Design the tray that carries the electronics in a heavy-lift drone. It rests on four M4 threaded spacers, 8 mm across, at ±104 mm lengthwise and ±88 mm across from its centre. It must go in from above through a hatch of 244 × 204 mm with 24 mm corners.

It carries these units:
- a flight controller, 72 × 46 mm, on four M3 gel mounts spaced 58 × 34 mm, to sit at the centre
- a radio, 72 × 36 mm
- a bus hub, 64 × 36 mm
- a converter, 56 × 36 mm
- two regulators, 44 × 32 mm

All but the controller have two M3 threads underneath, 28 mm apart lengthwise. Together the units weigh 0.39 kg. Their sockets are along the long sides, and leads of 2.5 and 3 mm come up from below. The two-bladed rotors reach 3,800 rpm, and the tray mustn't resonate with the blades. We build 150 aircraft a year.

Two blades at 3,800 rpm pass 127 times a second, so the tray's first mode must lie above that. Sheet of 7075, 3 mm thick, should reach about 150 Hz, an estimate to be tested. In 2 mm it would fall to about 0.6 of that, into the blades' range.

The outline is 236 × 196 mm with 22 mm corners, which leaves 4 mm all round in the hatch. The controller sits in the middle, with radio and hub in a row on one side and converter and regulators on the other. Between the controller and each row runs a slot of 150 × 14 mm. Most leads rise there directly beside the sockets that they serve, instead of going round the edge.

The units are held by M3 screws from below, through plain 3.4 mm holes, and the deck by M4 screws from above, through 4.5 mm ones. The piece is therefore one flat profile, routed in a single set-up with no threads.

Square edges on the slots would chafe the leads as the aircraft shakes. The edges of slots and outline therefore have a break of 0.3 mm on both faces; those underneath are done by hand after routing.

The part in build123d (millimetres):

```python
"""Deck."""

from build123d import *

CLEAR = {3: 3.4, 4: 4.5, 5: 5.5, 6: 6.6, 8: 9}
DECK_L = 236
DECK_W = 196
DECK_R = 22
DECK_T = 3
EDGE_BREAK = 0.3  # slots and outline, on both faces: leads rub there
DECK_POSTS = [(sx * 104, sy * 88) for sx in (1, -1) for sy in (1, -1)]
DECK_SLOTS = [(0, sy * 36, 150, 14) for sy in (1, -1)]
DAMPERS = [(sx * 29, sy * 17) for sx in (1, -1) for sy in (1, -1)]
UNITS = {
    "Radio": ((-44, 76), (72, 36, 22)),
    "Bus hub": ((44, 76), (64, 36, 14)),
    "Payload converter": ((0, -76), (56, 36, 18)),
}
REGULATORS = [(-62, -76), (62, -76)]
UNIT_SCREWS = 28
UNIT_HOLES = [(x + s * UNIT_SCREWS / 2, y) for x, y in [at for at, _ in UNITS.values()] + REGULATORS for s in (1, -1)]

with BuildPart() as deck:
    with BuildSketch():
        RectangleRounded(DECK_L, DECK_W, DECK_R)
        for x, y, length, width in DECK_SLOTS:
            with Locations((x, y)):
                SlotOverall(length, width, mode=Mode.SUBTRACT)
        for d, points in ((CLEAR[4], DECK_POSTS), (CLEAR[3], DAMPERS + UNIT_HOLES)):
            with Locations(points):
                Circle(d / 2, mode=Mode.SUBTRACT)
    extrude(amount=DECK_T)
    levels = deck.edges().group_by(Axis.Z)
    # Closed edges are those of the screw holes, which stay plain
    chamfer([edge for edge in levels[0] + levels[-1] if not edge.is_closed], EDGE_BREAK)

result = deck.part
```
